- Closes the gap in a vehicle's cover in front of its obstacle sensor, and keeps the sensor's lights out of its lens.
- Datum: the vehicle's centre and the floor; x forward, y across, z up, in mm.
- Sensor: flat face at x 472. Lens 13 across, tip at x 475, z 157, seeing 50° all round. Emitters 14 x 11 at y 8 and 9 x 6 at y -8, both z 123. Status lamps fill y ±35, z 107 to 138.
- Sensor's ears: x 463 to 466, with 4 mm holes at y ±29, z 155.
- Emitter glass: 34 x 13 x 1.1.
- Two L-shaped light bars, 3.5 wide: y 7 to 33 at z 110, rising at y 33 to z 135; mirrored.
- Cover opening: back to x 428.5, down to a rim at z 85; 72 wide at the back, 74 at the bevel, 76 at the rim. The cover lifts off upward; the sensor stays.
- Outer skin: radius 485 at z 16, leaning in 2°; 33° bevel from z 170 to the roof, which is at z 192 at radius 300 and falls outward at 2°.
- Dust, knocks. 20,000 a year.

The bezel continues the cover's skin as a 3 mm shell, 73 mm wide in front and 71 mm at its back edge, from just above the rim over the bevel and onto the roof. It is fixed to the sensor, so lens and opening stay in line when the cover comes off.

Stray light is the real problem. Hoods round the lens and round the emitters reach back to 0.2 mm from the sensor's face and part lens, emitters and lamps. Black PC-ABS, injection moulded, does this in one piece that draws along x.

Round the lens a cone opens at 56° to each side, wider than the 50° view. The emitters shine through two openings in a 2 mm floor, and a flared pocket in front widens toward the skin. Their glass is bonded into a recess from behind. The L-shaped windows leave 0.15 mm round the light bars.

Two 7 mm bosses take tapping screws through the sensor's ears from behind, so the front shows none.

CAD program (FreeCAD, mm):

```python
"""Sensor bezel. Black hoods reach back to the sensor's face and keep emitters, lens and lamps apart.

x points forward, as in the brief; the names FRONT and LEFT are those of the vehicle's castings and stand for -x and -y.
"""

import FreeCAD as App
import Part
from FreeCAD import Vector
from math import atan2, cos, radians, tan


def slope(angle):
    return tan(radians(angle))


SIDES = LEFT, RIGHT = -1, 1
END_R = 485
BELLY_Z = 16
LEAN, BEVEL_Z, BEVEL = 2, 170, 33
ROOF_Z, ROOF_R, ROOF_FALL = 192, 300, 2
END_RIM_Z = 85
GAP = 0.5
RIB_FILLET = 0.9
BEZEL_W, BEZEL_X, BEZEL_T, LENS_Z, EMITTER_Z = 73, 429, 3, 157, 123
BEZEL = [(BEZEL_X, 1 - BEZEL_W / 2, 10), (END_R, -BEZEL_W / 2), (END_R, BEZEL_W / 2), (BEZEL_X, BEZEL_W / 2 - 1, 10)]
LIGHT_BAR = [(7, 110, 0), (33, 110, 5), (33, 135, 0), (29.5, 135, 0), (29.5, 113.5, 1.5), (7, 113.5, 0)]
LENS_D, LENS_X, LENS_FLARE = 13, 474, 56
EMITTERS, EMITTER_X, EMITTER_FLOOR, EMITTER_MOUTH = [(8, (14, 11)), (-8, (9, 6))], 476, (34, 13), (43, 115, 137)  # the mouth: width, sill and brow
SENSOR_FACE_X = 472
SENSOR_EAR_X = (463, 466)
HOOD_WALL = 2.5
HOOD_GAP = 0.2
BEZEL_SCREWS = [(s * 29, 155) for s in SIDES]
YZ = App.Rotation(Vector(1, 1, 1), 120)
XZ = App.Rotation(Vector(1, 0, 0), 90)


def contour(corners, inset=0):
    """Lines and arcs through corners (u, v, radius), set in all round by inset."""
    points = [Vector(c[0], c[1], 0) for c in corners]
    hand = 1 if sum(a.cross(b).z for a, b in zip(points, points[1:] + points[:1])) > 0 else -1
    bends = []
    for k, corner in enumerate(corners):
        before = (points[k] - points[k - 1]).normalize()
        after = (points[(k + 1) % len(points)] - points[k]).normalize()
        turn = atan2(before.cross(after).z, before.dot(after)) * hand
        inward = Vector(0, 0, hand).cross(before + after).normalize()
        at = points[k] + inward * (inset / cos(turn / 2))
        way = 1 if turn > 0 else -1
        radius = max(corner[2] - way * inset, 0.5) if len(corner) > 2 and corner[2] else 0
        run = radius * tan(abs(turn) / 2)
        bends.append((at - before * run, at + inward * (way * radius * (1 / cos(turn / 2) - 1)), at + after * run, radius))
    edges = []
    for k, (start, middle, end, radius) in enumerate(bends):
        edges.append(Part.LineSegment(bends[k - 1][2], start).toShape())
        if radius:
            edges.append(Part.Arc(start, middle, end).toShape())
    return Part.Wire(edges)


def section(x, corners, inset=0):
    """A contour (y, z) that stands across the x axis."""
    return contour(corners, inset).transformed(App.Placement(Vector(x, 0, 0), YZ).toMatrix())


def rect(u0, u1, v0, v1, radius=0):
    return [(u0, v0, radius), (u1, v0, radius), (u1, v1, radius), (u0, v1, radius)]


def centred(size, radius=0, at=(0, 0)):
    return rect(at[0] - size[0] / 2, at[0] + size[0] / 2, at[1] - size[1] / 2, at[1] + size[1] / 2, radius)


def flipped(corners, u=1, v=1):
    return [(u * c[0], v * c[1], *c[2:]) for c in corners]


def pad(corners, start, end, inset=0):
    """An outline (y, z) extruded along x."""
    return Part.Face(section(start, corners, inset)).extrude(Vector(end - start, 0, 0))


def end_bore(at, x0, x1, d, draft=0):
    """A round boss or core pin, d across at its tip."""
    length = abs(x1 - x0)
    base, way = Vector(x0, at[0], at[1]), Vector(1 if x1 > x0 else -1, 0, 0)
    if not draft:
        return Part.makeCylinder(d / 2, length, base, way)
    return Part.makeCone(d / 2 + length * slope(draft), d / 2, length, base, way)


def lean(z):
    return (z - BELLY_Z) * slope(LEAN)


def skin(inset=0, rounding=0):
    """The solid body's end: a leaning side, a bevel and a crowned roof, turned about the upright axis."""
    inner, sector = 400, 20
    crease = BEVEL_Z - inset * slope((BEVEL + LEAN) / 2)
    crease_r = END_R - inset - lean(crease)
    rise = (ROOF_Z - inset - (crease_r - ROOF_R) * slope(ROOF_FALL) - crease) / (1 - slope(BEVEL) * slope(ROOF_FALL))
    profile = contour([
        (inner, 0),
        (END_R - inset - lean(0), 0),
        (crease_r, crease),
        (crease_r - rise * slope(BEVEL), crease + rise, rounding),
        (inner, ROOF_Z - inset - (inner - ROOF_R) * slope(ROOF_FALL)),
    ])
    start = App.Placement(Vector(0, 0, 0), App.Rotation(Vector(0, 0, 1), -sector / 2) * XZ)
    face = Part.Face(profile.transformed(start.toMatrix()))
    return face.revolve(Vector(0, 0, 0), Vector(0, 0, 1), sector)


def inner_skin(wall):
    """The room under a moulded wall; its crease between bevel and roof is rounded"""
    return skin(wall, wall / 2)


def light_windows(inset=0):
    return [pad(flipped(LIGHT_BAR, s), 474, END_R, inset) for s in SIDES]


def sensor_recesses():
    """The cone round the lens and the flared pocket of the emitters."""
    width, sill, brow = EMITTER_MOUTH
    pocket = Part.makeLoft([
        section(EMITTER_X, centred(EMITTER_FLOOR, 1, (0, EMITTER_Z))),
        section(END_R - 3, rect(-width / 2, width / 2, sill, brow, 2)),
    ], True, True)
    return [end_bore((0, LENS_Z), END_R - 4, LENS_X, LENS_D + 1, LENS_FLARE), pocket]


hood_x, floor = SENSOR_FACE_X + HOOD_GAP, centred(EMITTER_FLOOR, at=(0, EMITTER_Z))
width, sill, brow = EMITTER_MOUTH
lens_hood = end_bore((0, LENS_Z), LENS_X + 4, hood_x, LENS_D + 2 * HOOD_WALL, LENS_FLARE)
emitter_hood = Part.makeLoft([
    section(hood_x, floor, -2),
    section(END_R - 5.5, rect(-width / 2 - 1.5, width / 2 + 1.5, sill - 1.2, brow + 0.5)),
], True, True)
hoods = [hood.common(skin(1)) for hood in (lens_hood, emitter_hood)]

rim_z = END_RIM_Z + GAP
block = Part.Face(contour(BEZEL)).translated(Vector(0, 0, rim_z)).extrude(Vector(0, 0, 200 - rim_z))
bezel = block.common(skin(0)).cut(inner_skin(BEZEL_T))
bosses = [end_bore(at, 478, SENSOR_EAR_X[1], 7, 1) for at in BEZEL_SCREWS]
bezel = bezel.fuse(hoods + bosses).removeSplitter()

# the roots of the screw bosses
roots = []
for edge in bezel.Edges:
    c = edge.CenterOfMass
    if c.x > 475 and any(abs(c.y - y) < 4 and abs(c.z - z) < 4 for y, z in BEZEL_SCREWS):
        roots.append(edge)
bezel = bezel.makeFillet(RIB_FILLET, roots)

bezel = bezel.cut([end_bore(at, SENSOR_EAR_X[0], 476.8, 2.6, 0.5) for at in BEZEL_SCREWS])
bezel = bezel.cut(sensor_recesses() + light_windows(-0.15))
bezel = bezel.cut([
    end_bore((0, LENS_Z), SENSOR_FACE_X, END_R, LENS_D + 0.4),
    pad(floor, SENSOR_FACE_X, LENS_X, -0.2),
    *[pad(centred(size, 2, (y, EMITTER_Z)), SENSOR_FACE_X, EMITTER_X + 1) for y, size in EMITTERS],
])

result = bezel.removeSplitter()
Part.show(result)
```
